Two of these push rods, 200 a year, lift the arms of an automaton's figure from cams in the box below. Take the underside, where the cam touches, as datum. The cams are 6 mm wide, lift by up to 13 mm and, while lifting, touch up to 4.0 mm off the axis; the higher one then lets go as its tip runs out from under the edge. The guide is a waxed bore 21 mm long and 6.3 mm wide, with a flat 2.35 mm from its axis. On the longer lift, its lower end is 18.8 mm above the datum when the rod is lowest and 5.8 mm when it is highest. The rod goes in from below and must not pass through. At 76 mm it pushes up an arm whose underside tilts by some 70° during the lift. The load is 0.2 N. If the crank is forced backwards, a cam pushes the lower end sideways with 16 N.

During the lift the cam's contact wanders by 4.0 mm, so the rod gets a flat foot 14 mm across. It can't enter the guide, and at 3 mm thick it stays 2.8 mm below it at the top of the lift. The upper end is a half ball of 3 mm radius, which slides under the arm at any tilt.

The sideways push decides how to print it. At the guide's end it bends the 6 mm stem with 16 x 18.8 = 300 N mm, or 15 MPa over 20.6 mm³. Printed upright, the rod would carry that across the weaker bond between its layers. So it is printed lying, solid, in PLA, with its layers along the stem, where I count on about 45 MPa.

Lying down needs a flat. One plane, 2.2 mm from the axis, cuts stem, foot and tip alike. It rests on the bed, and in the guide it keeps the rod from turning.

The part in CadQuery (millimetres):

```python
"""Rod."""

import cadquery as cq

ROD_D = 6
ROD_L = 76
ROD_FOOT_D = 14
ROD_FOOT_T = 3
ROD_FLAT = 2.2  # from the axis, toward the figure; the rod is printed on it, with its layers along the stem

rod = (
    cq.Workplane("XZ")
    .lineTo(ROD_FOOT_D / 2, 0)
    .lineTo(ROD_FOOT_D / 2, ROD_FOOT_T)
    .lineTo(ROD_D / 2, ROD_FOOT_T)
    .lineTo(ROD_D / 2, ROD_L - ROD_D / 2)
    .tangentArcPoint((0, ROD_L), relative=False)
    .close()
    .revolve(360, (0, 0, 0), (0, 1, 0))
)
flat = (
    cq.Workplane("XZ")
    .workplane(offset=ROD_FLAT)
    .rect(2 * ROD_FOOT_D, 3 * ROD_L)
    .extrude(ROD_FOOT_D)
)

result = rod.cut(flat)
```
